Origin: the vertical axis of a cabinet door's hinge pins. Sizes in mm.

- Job: hold one of the door's two pins. One lug sits under the door, one above it; both are the same piece.
- Pin: 5 in diameter, standing 6 out of the door's edge. It must turn freely by hand through 132 degrees.
- Post: a steel channel of stainless 304, whose side wall faces the pin from 29 away. The wall is flat from 3.8 in front of the axis to 18 behind it.
- Cabinet skin: its back face is 6.8 in front of the axis, and the lug passes behind it.
- Load: the door weighs about 3 kg and rests on the lower lug. Above the door there is 1 mm of air.
- Wiped with wet cloths daily.
- 600 a year, two for each machine.

A flat lug is enough here: it only has to reach 29 mm from the post to the pin and give the door something to stand on. It is laser-cut from 3 mm stainless 304, the post's own material, and welded to the post along the 15.8 mm of one edge that meets its flat wall.

The lower lug is the loaded one. The door's 30 N at 29 mm gives 870 N mm; the welded length has 15.8 x 3² / 6 = 23.7 mm³, so the stress is about 37 MPa, far below yield. At 3 mm thick it also lies within the 6 mm that the pin stands out, so the pin passes right through.

The hole is 5.2 for the 5 mm pin, loose enough to turn by hand. The front edge lies against the back of the cabinet skin. The two free corners are rounded to 4 mm. With no left or right hand, one piece serves top and bottom.

CAD program (CadQuery, mm):

```python
"""Hinge lug."""

import cadquery as cq

SKIN = 1.2
STOUT = 1.5
LUG_T = 3
TRAY_W = 500
HALF_W = TRAY_W / 2 - STOUT
CHANNEL_X = -371
CHANNEL_W = 60
HINGE_X = -430
HINGE_Y = 8 - HALF_W

x0, x1 = -8, CHANNEL_X - CHANNEL_W / 2 - HINGE_X
y0, y1 = SKIN - HALF_W - HINGE_Y, 12

lug = (
    cq.Workplane("XY", origin=(x0, y0, 0))
    .box(x1 - x0, y1 - y0, LUG_T, centered=False)
    .edges("|Z and <X")
    .fillet(4)
    .faces(">Z")
    .workplane(origin=(0, 0, 0))
    .hole(5.2)
)

result = lug
```
